We need the piece that joins a foot and a castor to each bottom corner of a machine cabinet: four a machine, 160 a year. Datum is the corner post's inner corner, x and y pointing outward. The post is 60 x 60 with a 35 mm outer radius. Two 30 mm rails leave it, one toward -x at y 30 to 60, one toward -y at x 30 to 60. Their slots, for M6 nuts, run at 45. The post has an M8 thread at (45, 15).

The foot's M16 stud rises into the post's hollow at (30, 30); its pad is 80 across. The castor has an M12 stem 10 long, is 78 high, trails by 22 mm and sweeps a 52 mm radius. It must hang clear of the floor when the feet hold the frame 90 mm up. On a bad floor two opposite corners carry the machine, 1,050 N each. Two of the four corners are mirror images.

The plate must carry two threads and fit in the 12 mm between castor and frame. I take 10 mm: the castor then hangs 2 mm off the floor, and the M12 stem has thread over its full length.

The foot sits under the post, so standing load goes straight up. The castor goes to (-90, 12), 121 mm from the foot, which leaves about 29 mm between its sweep and the pad. That is 18 mm inside the rail's edge, or 40 mm to the wheel at worst. 1,050 N x 40 mm over 100 mm of plate width gives 25 MPa, which is little for S235.

One M8 screw goes into the post and one M6 into each rail, at (-135, 45) and (45, -75). The outline stays 2 mm inside the frame and runs diagonally between the arms. It is laser-cut, tapped in a jig and zinc-plated. All holes go right through, so the same plate turned over serves the mirrored corners.

The part in CadQuery (millimetres):

```python
"""Castor plate."""

import cadquery as cq

CLEAR = {3: 3.4, 4: 4.5, 5: 5.5, 6: 6.6, 8: 9}
POST = 60
POST_R = 35
CASTOR_T = 10
CASTOR_AT, FOOT_AT, POST_CORE = (-90, 12), (30, 30), (45, 15)  # outward from a post's inner corner
CASTOR_SCREWS = [(-135, 45), (45, -75)]


def outline(points):
    """A plate, centred on z = 0, through corners (x, y, radius)."""
    plate = cq.Workplane("XY").polyline([p[:2] for p in points]).close().extrude(CASTOR_T / 2, both=True)
    for x, y, radius in points:
        plate = plate.edges(cq.selectors.NearestToPointSelector((x, y, 0))).fillet(radius)
    return plate


edge = POST - 2
piece = outline([(edge, edge, POST_R - 2), (-150, edge, 4), (-150, 20, 6), (-105, -15, 6), (20, -90, 6), (edge, -90, 4)])
for points, d in (([FOOT_AT], 16), ([CASTOR_AT], 12), ([POST_CORE], CLEAR[8]), (CASTOR_SCREWS, CLEAR[6])):
    piece = piece.faces(">Z").workplane(origin=(0, 0, 0)).pushPoints(points).hole(d)

result = piece
```
